We need the eye that joins a balancer's pull rod to the pin on a robot's lower arm. Datum is the pin's centre, in the middle of the bearing.

The pin runs in a spherical plain bearing, 40 mm bore and 62 outside, with an outer ring 22 wide and an inner ring 28 wide. The rod's shoulder stands 78 mm from the pin's centre; from it an M24 stud reaches 30 mm toward the pin, threaded over its last 26. On one side the arm has a flat face 22 mm from the bearing's middle, with a 48 mm nose that rises to the inner ring. On the other side a 46 mm washer clamps the inner ring.

The rod only ever pulls, with 12.5 to 32 kN, as the arm swings through 150°. Volume: 1,500 a year.

A pull of 32 kN in one plane suits a flat eye, flame-cut from 40 mm C45 plate. That leaves 2 mm to the arm's face.

The bearing's seat is bored 31 deep from the arm's side, so the outer ring stops against a shoulder and sits in the middle of the plate. A 57 mm hole goes on through and clears the washer. Round the seat the eye has a radius of 42. The two sides together hold about 925 mm², so the pull gives 35 MPa on average.

The neck is 56 wide. Its M24 thread engages over 25 mm, about one diameter, and the stud's 353 mm² sees 91 MPa. The first 5 mm of the hole is opened to 25, to take the unthreaded root of the stud, so that the rod's shoulder seats fully. The thread is 31 mm deep, which takes the 30 mm stud, and its tap drill goes 37 mm deep. At its full width the drill ends 10 mm short of the bearing's seat, and its 118° point takes up 6.3 of them, which leaves 3.7 mm. A hole drilled to 40 mm would leave only 0.7 mm, which is too thin, as a drill that goes slightly deep breaks into the seat.

The model, in CadQuery:

```python
"""Rod eye."""

import math
import cadquery as cq

PITCH = {3: 0.5, 4: 0.7, 5: 0.8, 6: 1, 8: 1.25, 10: 1.5, 12: 1.75, 16: 2, 24: 3}
TAP_DRILL = {3: 2.5, 4: 3.3, 5: 4.2, 6: 5, 8: 6.8, 10: 8.5, 12: 10.2, 16: 14, 24: 21}
CLEARANCE = {3: 3.4, 4: 4.5, 5: 5.5, 6: 6.6, 8: 9, 10: 11, 12: 13.5, 16: 17.5, 24: 25}
SNUG = 0.02  # between a bearing or a bush and what it is pressed into


def polar(r, angle, about=(0, 0)):
    return about[0] + r * math.cos(math.radians(angle)), about[1] + r * math.sin(math.radians(angle))


EYE_BEARING, BEARING_LIP = (40, 62, 28), 3  # GE40; its inner ring stands out of the outer one by the lip on each side
OUTER_RING = EYE_BEARING[2] - 2 * BEARING_LIP
EYE_R, EYE_W, EYE_NECK = 42, 40, 78
CORNER_X, CORNER_R = 20, 8
CORNER_Y = CORNER_R - EYE_NECK

# The flanks are tangent to the eye and to the corners of the neck
flank = math.degrees(math.atan2(CORNER_Y, CORNER_X) + math.acos((EYE_R - CORNER_R) / math.hypot(CORNER_X, CORNER_Y)))
x0, y0 = polar(CORNER_R, flank, (CORNER_X, CORNER_Y))
x1, y1 = polar(EYE_R, flank)

eye = (
    cq.Workplane("XY")
    .moveTo(-CORNER_X, -EYE_NECK)
    .lineTo(CORNER_X, -EYE_NECK)
    .tangentArcPoint((x0, y0), relative=False)
    .lineTo(x1, y1)
    .threePointArc((0, EYE_R), (-x1, y1))
    .lineTo(-x0, y0)
    .tangentArcPoint((-CORNER_X, -EYE_NECK), relative=False)
    .close()
    .extrude(EYE_W / 2, both=True)
)

# Bearing seat, with its lead-in chamfer
seat_r, lead = (EYE_BEARING[1] - SNUG) / 2, 1
top, shoulder = EYE_W / 2, -OUTER_RING / 2
bearing_seat = (
    cq.Workplane("XZ")
    .polyline([(0, top), (seat_r + lead, top), (seat_r, top - lead), (seat_r, shoulder), (0, shoulder)])
    .close()
    .revolve(360, (0, 0), (0, 1))
)
eye = eye.cut(bearing_seat)

# Way for the pin
eye = eye.cut(cq.Workplane("XY").circle((EYE_BEARING[1] - 5) / 2).extrude(EYE_W, both=True))

# The tap drill goes 37 deep at its full width; its point, which isn't drawn, reaches 6.3 further and stays 3.7 off the bearing seat
neck = cq.Workplane("XZ", origin=(0, -EYE_NECK, 0))
eye = eye.cut(neck.circle(TAP_DRILL[24] / 2).extrude(-(31 + 2 * PITCH[24])))
eye = eye.cut(neck.circle(24 / 2).extrude(-31))
eye = eye.cut(neck.circle(CLEARANCE[24] / 2).extrude(-5))  # the mouth takes the run-out of the rod's thread

result = eye
```
